A gripper on a maintenance robot closes two opposed fingers on flat parts, bars and round bosses. Eight fingers are needed a year, in dry halls.

Coordinates with the gripper shut, in mm: x from the plane where the two sides meet, z up from the case's underside.

- The finger is screwed to the outer face of a jaw's tongue: face at x = 12, 16 wide, ending at z = -22. It has M4 threads, 12 deep, at z = -5 and -16.
- Two rubber linings, 30 x 12 x 1, are glued to its gripping face and must meet those of the opposite finger at x = 0.
- The grip's centre lies at z = -106.
- Grip force: 200 N, pushing the finger outward.
- The jaw travels 34 outward. Keep within x = 24, so that the open finger stays under the case.
- The finger must not rub on the case.

The side view holds all the shape, so the finger is one profile, 30 mm wide like the linings, milled from 6061-T6 and then counterbored.

It starts 0.5 mm under the case and lies 9 mm thick on the tongue. Below the tongue it steps inward to 14 mm, as there is room, and ends in a pad 32 mm long. The pad's face is at x = 1, which leaves the place of the lining. Between the linings a notch 8 mm wide and about 2 mm deep centres round work.

The weakest section is at the lower screw, where the counterbore leaves 22 mm of full thickness: 200 N x 90 mm / 297 mm³ = 61 MPa, about a quarter of yield. Inner corners have 3.3 mm fillets, which suit a stout cutter and ease the stress at the step.

The screw heads are sunk 4 mm, so the back, at x = 21, stays flush.

The part in CadQuery (millimetres):

```python
"""Finger. Drawn shut, z = 0 at the case's underside; the pad has a notch for round work, and a rubber lining on each side of it."""

import cadquery as cq

CLEAR = {2: 2.4, 2.5: 2.9, 3: 3.4, 4: 4.5, 5: 5.5, 6: 6.6, 8: 9, 10: 11}
COUNTERBORE = {2.5: 5, 3: 6.5, 4: 8, 5: 9.5, 6: 11, 8: 14, 10: 18}
JAW_T = 12
TONGUE_L = 22
FINGER_L, FINGER_W, FINGER_T, PAD_L, PAD_T, FINGER_SCREWS = 122, 30, 14, 32, 7, (5, 16)
NOTCH, LINING_T = (8, 2.5), 1

LINING_L = (PAD_L - NOTCH[0]) / 2

back, tip, face = PAD_T + FINGER_T, -FINGER_L, LINING_T
notch = (face + NOTCH[1], tip + PAD_L / 2)
inner = [(JAW_T, -TONGUE_L - 3.5), (PAD_T, tip + PAD_L + PAD_T), notch]
side = [
    (JAW_T, -0.5),
    inner[0],
    (PAD_T, -TONGUE_L - 3.5),
    inner[1],
    (face, tip + PAD_L),
    (face, tip + PAD_L - LINING_L),
    notch,
    (face, tip + LINING_L),
    (face, tip),
    (back - 5, tip),
    (back, tip + 5),
    (back, -0.5),
]

finger = (
    cq.Workplane("XZ")
    .polyline(side)
    .close()
    .extrude(FINGER_W / 2, both=True)
    .edges("|Y")
    .filter(lambda e: (round(e.Center().x, 1), round(e.Center().z, 1)) in inner)
    .fillet(3.3)
)
finger = (
    finger.copyWorkplane(cq.Workplane("YZ", origin=(back, 0, 0)))
    .pushPoints([(0, -z) for z in FINGER_SCREWS])
    .cboreHole(CLEAR[4], COUNTERBORE[4], 4)
)

result = finger
```
